We need the link that carries a switchgear handle's motion to a toggle, and also stops the handle at both ends. Three per unit, 600 a year, in dry gas.

Datum: the 10 mm crank pin, handle closed. The toggle's 10 mm knee pin is 281.1 mm behind it, level, in a gap 8.4 mm wide; the crank turns alongside. The 20 mm operating shaft is 19.1 mm behind and 19.1 mm above. Opening swings the crank pin 90° under the shaft on a 27 mm radius.

A fixed bar, 16 mm across, stands 251.1 mm behind the crank pin and 6 mm above it when closed, and 212.9 mm behind when open. Stop against this bar.

The knee rises 7 mm on opening, and up to 14 mm if the pole trips with the handle closed. An operator's 250 N at 318 mm may all land on one link.

250 N × 318 / 19.1 gives 4.2 kN in the link. An 8 mm plate of C45, 22 mm wide, keeps 96 mm² beside each pin hole, so 43 MPa.

The stop is a window round the fixed bar. Its ends are arcs about the crank pin, 204.9 and 259.3 mm out, so they meet the bar at the right handle angle however the link tilts. It is 36 mm high, because the bar shifts across it when the knee rises. The plate widens to 56 mm there. Each end of the window keeps 15 mm of metal; as a beam over 36 mm it sees about 125 MPa.

Closed, the shaft's 20 mm circle would reach 1.9 mm into the link's top edge, so a 23 mm round relief clears it.

Laser cutting makes the outline and window; the two pin holes are reamed, and the steel is blackened.

The part in CadQuery (millimetres):

```python
"""Long drive link."""

from math import dist, radians, sin, sqrt
import cadquery as cq

PLAY = 0.2
SHAFT_D = 20
SHAFT_Y = -460
SHAFT_Z = 952
HANDLE_TURN = 90
POLE_Y = -190
CRANK_R = 27
PAST_CENTRE = 8
LEVER_T = 8
LINK_W = 22
PIN_D = 10
THROW = CRANK_R * sin(radians(HANDLE_TURN / 2))
KNEE = (POLE_Y - PAST_CENTRE, SHAFT_Z - THROW)
POLE_SHAFT = (SHAFT_Y, SHAFT_Z)
PIVOT_D = 16
STOP_WINDOW = 36
STOP_RIM = 10
KNEE_STOP = (KNEE[0] - 30, KNEE[1] + 6)


def link(length, t, hole=PIN_D):
    """From its first hole along y."""
    holes = (
        cq.Workplane("YZ")
        .pushPoints([(0, 0), (length, 0)])
        .circle(hole / 2)
        .extrude(t / 2, both=True)
    )
    return (
        cq.Workplane("YZ")
        .center(length / 2, 0)
        .slot2D(length + LINK_W, LINK_W)
        .extrude(t / 2, both=True)
        .cut(holes)
    )


shaft = POLE_SHAFT

near, far = (dist(KNEE_STOP, (shaft[0] - s * THROW, KNEE[1])) + s * (PIVOT_D + PLAY) / 2 for s in (-1, 1))
half = STOP_WINDOW / 2
near_y, far_y = (sqrt(r**2 - half**2) for r in (near, far))
window = (
    cq.Workplane("YZ")
    .moveTo(near_y, -half)
    .lineTo(far_y, -half)
    .threePointArc((far, 0), (far_y, half))
    .lineTo(near_y, half)
    .threePointArc((near, 0), (near_y, -half))
    .close()
    .extrude(LEVER_T / 2, both=True)
    .edges("|X")
    .fillet(5)
)

rim = (
    cq.Workplane("YZ")
    .center((near + far) / 2, 0)
    .rect(far - near + 3 * STOP_RIM, STOP_WINDOW + 2 * STOP_RIM)
    .extrude(LEVER_T / 2, both=True)
    .edges("|X")
    .fillet(1.5 * STOP_RIM)
)

# clears the shaft
shaft_clearance = (
    cq.Workplane("YZ")
    .center(THROW, shaft[1] - KNEE[1])
    .circle((SHAFT_D + 3) / 2)
    .extrude(LEVER_T / 2, both=True)
)

result = (
    link(KNEE[0] - shaft[0] + THROW, LEVER_T)
    .union(rim)
    .cut(window)
    .cut(shaft_clearance)
)
```
